Design the cross member that carries the electronics housing in the cage of an underwater vehicle.

Datum: the middle of its top face; x runs across the vehicle.
- It spans between two 22 mm stainless tubes, whose axes lie at x = ±295, 4 mm below the datum.
- The 9 kg housing stands on top, held by M6 screws from below at (±82, ±25). Its floor needs water for cooling.
- Four M6 lock nuts under the housing, 93 mm from the centre at 36 degrees to x, must pass through.
- M6 fixings from above, into weld nuts on the underside: two 1 kg trim plates at (±165, ±45), 45 mm anodes at (±235, 0).
- A foam float's flat top lies 17 mm below the datum and may touch.
- Crane snatches double the weight. Sea water.
- Twenty a year; every gram must be floated.

A flat plate would sag, and only 17 mm of depth is free. I fold 3 mm 316 sheet into a channel 150 mm wide with 17 mm flanges, 568 mm long, so that it butts against both tubes and is welded to them. Laser and brake need no tooling of their own.

A 120 mm hole in the middle lets water reach the housing's floor. It is also the weakest section. At double weight the housing puts 88 N on each end, and with the screws 202 mm in from the tubes that makes 17.8 N m. The trim plates add 20 N on each end, 119 mm in from the tubes: 2.3 N m more. The beam's own 1.7 kg, lightest in the middle, adds 2.1, which makes 22.2 in all. The two remaining angles have about 400 mm³ together: 56 MPa, against 205.

That leaves room for four more windows, 100 mm long and 40 or 36 mm wide, placed between the fixings. With the middle hole they remove about 0.6 kg. Their corners have a 10 mm radius. Holes of 14 mm pass the lock nuts, which are 11.5 mm over their corners, so the housing sits flat.

The model, in build123d:

```python
"""Centre beam."""

import math
from collections import namedtuple
from build123d import *

Z = Vector(0, 0, 1)
SIDES = (1, -1)
CORNERS = [(1, -1), (-1, -1), (1, 1), (-1, 1)]  # signs of x and y
CLEARANCE = {3: 3.4, 4: 4.5, 5: 5.5, 6: 6.6, 8: 9}
RING_D = 22
LOWER_W = 590
SHEET, SHEET_R = 3, 3
BEAM_H = 17
BEAM_END = (LOWER_W - RING_D) / 2
CENTRE_W = 150
CENTRE_WINDOW = 120
BEAM_WINDOWS, BEAM_WINDOW_L, BEAM_WINDOW_R = ((125, 40), (194, 36)), 100, 10  # in the centre beam's web: middle and width
ANODE_X = 235
WEIGHT_PITCH = 90
SEA_TRIM_X = 165  # in sea water one more weight is screwed on each side of the housing
TIE_ROD_R = 93
Bore = namedtuple("Bore", "at along d depth pitch through sink kind", defaults=(0, False, 0, "drill"))  # kind: drill, flat, ream or bore


def clear(at, along, d, depth, sunk=False):
    """A clearance hole for an M d screw, countersunk for ISO 10642 if sunk."""
    return Bore(at, along, CLEARANCE[d], depth, through=True, sink=2.24 * d * sunk)


def core(hole):
    """The drill under a tap: diameter and depth."""
    return round((hole.d - hole.pitch) * 20) / 20, hole.depth + (0 if hole.through else 2 * hole.pitch)


def drill(holes):
    for hole in holes:
        plane = Plane(hole.at, z_dir=hole.along)
        d, depth = hole.d if hole.pitch or hole.kind in ("ream", "bore") else round(hole.d * 20) / 20, hole.depth
        add(Solid.make_cylinder(d / 2, depth + 1, plane.offset(-1)), mode=Mode.SUBTRACT)
        if hole.pitch and not hole.through:
            add(Solid.make_cylinder(core(hole)[0] / 2, core(hole)[1], plane), mode=Mode.SUBTRACT)
        if hole.sink:
            add(Solid.make_cone(hole.sink / 2 + 0.5, 0, hole.sink / 2 + 0.5, plane.offset(-0.5)), mode=Mode.SUBTRACT)


def polar(r, angle, z=0):
    return Vector(r * math.cos(math.radians(angle)), r * math.sin(math.radians(angle)), z)


def outline(corners, plane=Plane.XZ):
    """A face through corners (u, v); a third number rounds the corner, or chamfers it if negative."""
    marks = []
    for before, corner, after in zip(corners[-1:] + corners[:-1], corners, corners[1:] + corners[:1]):
        here, size = Vector(*corner[:2]), corner[2] if len(corner) > 2 else 0
        a, b = ((Vector(*p[:2]) - here).normalized() for p in (before, after))
        half = math.radians(a.get_angle(b)) / 2
        leg = size / math.tan(half) if size > 0 else -size
        middle = here + (a + b).normalized() * (size / math.sin(half) - size) if size > 0 else None
        marks.append((here + a * leg, middle, here + b * leg))
    edges = []
    for (start, middle, end), following in zip(marks, marks[1:] + marks[:1]):
        if middle is not None:
            edges.append(Edge.make_three_point_arc(start, middle, end))
        edges += [Edge.make_line(p, q) for p, q in ((start, end), (end, following[0]))[middle is not None:] if (p - q).length > 1e-6]
    face = Face(Wire(edges))
    return plane * (face if face.normal_at().Z > 0 else -face)


def channel(width):
    """The section of a beam; its top lies at z = 0."""
    half = [(width / 2 - SHEET, -SHEET, SHEET_R), (width / 2 - SHEET, -BEAM_H), (width / 2, -BEAM_H), (width / 2, 0, SHEET_R + SHEET)]
    return outline(half + [(-u, *rest) for u, *rest in half[::-1]], Plane.YZ)


TIE_RODS = [polar(TIE_ROD_R, a) for a in (36, 144, 216, 324)]
HOUSING_BOLTS = [Vector(82 * sx, 25 * sy) for sx, sy in CORNERS]
SEA_TRIM_BOLTS = [Vector(sx * SEA_TRIM_X, sy * WEIGHT_PITCH / 2) for sx, sy in CORNERS]
WELD_NUTS = SEA_TRIM_BOLTS + [Vector(s * ANODE_X, 0) for s in SIDES]  # anodes and sea trim are changed from above
CENTRE_HOLES = [clear(p, -Z, 6, SHEET) for p in HOUSING_BOLTS + WELD_NUTS] + [Bore(p, -Z, 14, SHEET, through=True) for p in TIE_RODS] + [Bore(Vector(), -Z, CENTRE_WINDOW, SHEET, through=True)]

with BuildPart() as part:
    extrude(channel(CENTRE_W), BEAM_END, both=True)
    with BuildSketch():
        for x, width in BEAM_WINDOWS:
            with Locations(*[(s * x, 0) for s in SIDES]):
                RectangleRounded(width, BEAM_WINDOW_L, BEAM_WINDOW_R)
    extrude(amount=-SHEET, mode=Mode.SUBTRACT)
    drill(CENTRE_HOLES)

result = part.part
```
